This block closes the exhaust end of a twin ejector. It holds both cartridges in and leads their exhaust to porous silencers.

Datum: the housing's end face, with z from its lower edge. The housing is 63 mm wide and 38 mm high, and its lid adds 6. Its upright corners are cut by 6 mm, which leaves the end face 51 mm wide. The cartridges lie at y = ±10.25, z = 19. Their tails stand out 12 mm and measure 15.6 wide by 22 high. A collar 18.8 mm across at the face pushes outward with 92 N, and an arm 4 mm wide reaches 15.5 above the axis, 3 mm out. Two M4 x 35 screws with washers go into inserts at y = 0, z = 5 and 33.

Each cartridge exhausts up to 420 L/min through two silencers, 12 mm across, with a rim of 13 x 3 mm. Standard 13 mm internal retaining rings hold them, fitted from the housing's side. An exhaust cover begins 29 mm from the face. 0 to 40 °C; 200 a year.

Two jobs meet in one face: it must be open for the exhaust, yet solid enough to hold the cartridges.

Each cartridge gets a duct 16 mm wide, 32 high and 18 deep. The tail fits inside with 0.2 mm a side. The 18.8 mm collar is wider than the duct, so it bears on the duct's two long edges, on about 13 mm² after the chamfer. That gives 7 MPa, which PA6 carries. I mill the block from PA6, 28 mm long, 63 wide and 44 high, flush with the lid.

Only 4.5 mm of wall stands between the ducts at mid-height, no more than a screw hole's own width. The screws therefore pass above and below, where the ducts' round ends leave about 1.6 mm on each side.

The silencers sit 16 mm apart at the bottom of each duct, in 13 mm seats that end 24 mm deep. Their 12 mm bodies pass through the last 4 mm, and the retaining rings snap into grooves on the duct's side.

The model, in CadQuery:

```python
"""Silencer block. Holds both cartridges against the supply's thrust, and leads each one's exhaust to two elements."""

import cadquery as cq

CLEARANCE = {4: 4.5, 5: 5.5, 6: 6.6}
LEAD_IN = 0.3
HOUSING_W = 63
HOUSING_H = 38
HOUSING_CORNER = 6
LID_T = 6
AXIS_Z, BORES_Y = HOUSING_H / 2, (-10.25, 10.25)  # two cartridges side by side
BLOCK_L = 28
BLOCK_SCREWS_Z = (AXIS_Z - 14, AXIS_Z + 14)
DUCT_W, DUCT_DEEP, SILENCER_PITCH = 16, 18, 16
SILENCERS = [(y, AXIS_Z + way * SILENCER_PITCH / 2) for y in BORES_Y for way in (-1, 1)]
SILENCER_D = 12
SILENCER_RIM_D, SILENCER_RIM_T, SILENCER_SEAT = 13, 3, 24
SILENCER_X = SILENCER_RIM_T - SILENCER_SEAT  # their open ends
SILENCER_GROOVE_D, SILENCER_GROOVE_W = 13.6, 1.1  # DIN 472, size 13


def circles(centres, diameter, x=0):
    return cq.Workplane("YZ", origin=(x, 0, 0)).pushPoints(centres).circle(diameter / 2)


def mouths(face):
    return [edge for wire in face.innerWires() for edge in wire.Edges()]


ducts = (
    cq.Workplane("YZ")
    .pushPoints([(y, AXIS_Z) for y in BORES_Y])
    .slot2D(SILENCER_PITCH + DUCT_W, DUCT_W, 90)
    .extrude(-DUCT_DEEP)
)

block = (
    cq.Workplane("XY")
    .center(-BLOCK_L / 2, 0)
    .rect(BLOCK_L, HOUSING_W)
    .extrude(HOUSING_H + LID_T)
    .edges("|Z")
    .chamfer(HOUSING_CORNER)
    .cut(ducts)
)
block = block.newObject(mouths(block.faces(">X").val())).chamfer(LEAD_IN)
block = (
    block.cut(circles(SILENCERS, SILENCER_RIM_D).extrude(-SILENCER_SEAT))
    .cut(circles(SILENCERS, SILENCER_D).extrude(-BLOCK_L))
    .cut(circles(SILENCERS, SILENCER_GROOVE_D, SILENCER_X).extrude(SILENCER_GROOVE_W))
    .cut(circles([(0, z) for z in BLOCK_SCREWS_Z], CLEARANCE[4]).extrude(-BLOCK_L))
)

result = block
```
